- Function: holds an M18 output stud off an earthed metal panel, centres it, and takes the pull of its lock nut.
- Datum: the panel's top face, on the stud's axis.
- Panel: 3 mm thick, hole 26.5 mm. Another insulator stands under it.
- Stud: 18 mm across, rising 52 mm above the panel. Above this part it carries a 15 mm lock nut (27 mm across flats), a 10 mm cable lug and a 15 mm terminal nut, all on full thread.
- A second stud with the same fittings is 65 mm away, so 60 mm across is the most.
- Load: 5 kN from the lock nut. The terminal nut clamps the lug against the lock nut and adds nothing.
- Electrical: 6 V, 1000 A in the stud for two minutes; room up to 40 °C.
- 800 a year.

With 40 mm of nuts and lug on a 52 mm stud, 12 mm is left for this part. I make it 10 mm high, so the terminal nut ends 2 mm below the tip.

The lock nut bears on a ring between its 27 mm face and the 18.5 mm bore, about 304 mm2: 5 kN gives 16 MPa. PA6 carries that, and is tough enough for knocks from lugs and spanners. The body is 43 mm across, so it spreads the pull over 900 mm2 of panel and leaves a broad rim between nut and metal.

A spigot of 26 mm goes 2.5 mm into the panel's hole. It centres the stud and keeps 3.75 mm of plastic between it and the hole's edge, and it stops short of the panel's underside, so the shoulder always seats. The part is round throughout, so it is turned from rod without a mould. The top edge has a 1 mm chamfer.

The part in OpenSCAD (millimetres):

```openscad
// Insulator.

$fn = 96;

insulator_d = 43;
insulator_h = 10;
insulator_bore = 18.5;
insulator_edge = 1;
spigot_d = 26;
spigot_l = 2.5;

module bush() {
    rotate_extrude()
        polygon([
            [insulator_bore / 2, -spigot_l],
            [spigot_d / 2, -spigot_l],
            [spigot_d / 2, 0],
            [insulator_d / 2, 0],
            [insulator_d / 2, insulator_h - insulator_edge],
            [insulator_d / 2 - insulator_edge, insulator_h],
            [insulator_bore / 2, insulator_h]
        ]);
}

bush();
```
